- Ties two neighbouring valve casings of a cornet together near their tops, so that they stay parallel.
- The casings are upright cylinders, 20 mm outside, with axes 24.5 mm apart. The gap between them is 4.5 mm at its narrowest.
- A tube joins the same casings lower down, by 28.5 mm at one pair and 36 mm at the other, and shares the load.
- A downward knock on the bell's rim puts about 180 N along the piece, push or pull, and about 130 N across it, parallel to the casings. A sideways knock twists the casings against each other; this piece's share of that isn't known.
- It is fixed in the same heat as the casings' other joints, at 650 to 750 °C, and is in plain sight.
- Two per instrument, 1,000 a year.

With 4.5 mm between round walls, the piece is a short turned post with both ends hollowed to the casings' 10 mm radius, so that silver braze has a close seam. The blank is 0.6 mm longer at each end; the hollow is 0.46 mm deep at the edge of a 6 mm post, so the seat is complete all round.

C360 free-cutting brass suits a small piece turned from bar. The ends are 6 mm across for braze area: 180 N over 28 mm² is 6 MPa. Between them the post narrows to 3.6 mm with a low bead in the middle, to match an instrument's other stays. The neck carries 180 / 10.2 = 18 MPa along it and about 21 MPa of bending from the cross load, which annealed brass bears. The sideways knock is to be tested.

CAD program (OpenSCAD, mm):

```openscad
// Spacer, drawn on end: z runs from one casing's wall (z = 0) to the other's, and the casings' axes lie along y.

$fn = 96;

VALVE_PITCH = 24.5;
CASING_D = 20;
STAY_HORN = 0.6;

length = VALVE_PITCH - CASING_D;
d = 6;
seat_r = CASING_D / 2;

r = d / 2;
waist = 1.8;
bead = min(length - d + 3, 4.4);
z = (length - bead) / 2;

bead_rise = bead / 5;
bead_r = (pow(bead / 2, 2) + pow(bead_rise, 2)) / (2 * bead_rise);
bead_angle = asin(bead / 2 / bead_r);
bead_steps = 32;

module stay_blank() {
    rotate_extrude()
        polygon(concat(
            [[0, -STAY_HORN], [r, -STAY_HORN], [r, 0.2]],
            [for (i = [0 : bead_steps])
                let (a = bead_angle * (2 * i / bead_steps - 1))
                [waist + bead_rise - bead_r + bead_r * cos(a), z + bead / 2 + bead_r * sin(a)]],
            [[r, length - 0.2], [r, length + STAY_HORN], [0, length + STAY_HORN]]
        ));
}

module seats() {
    for (seat_z = [-seat_r, length + seat_r])
        translate([0, 0, seat_z])
            rotate([90, 0, 0])
                cylinder(r = seat_r, h = 40, center = true, $fn = 360);
}

difference() {
    stay_blank();
    seats();
}
```
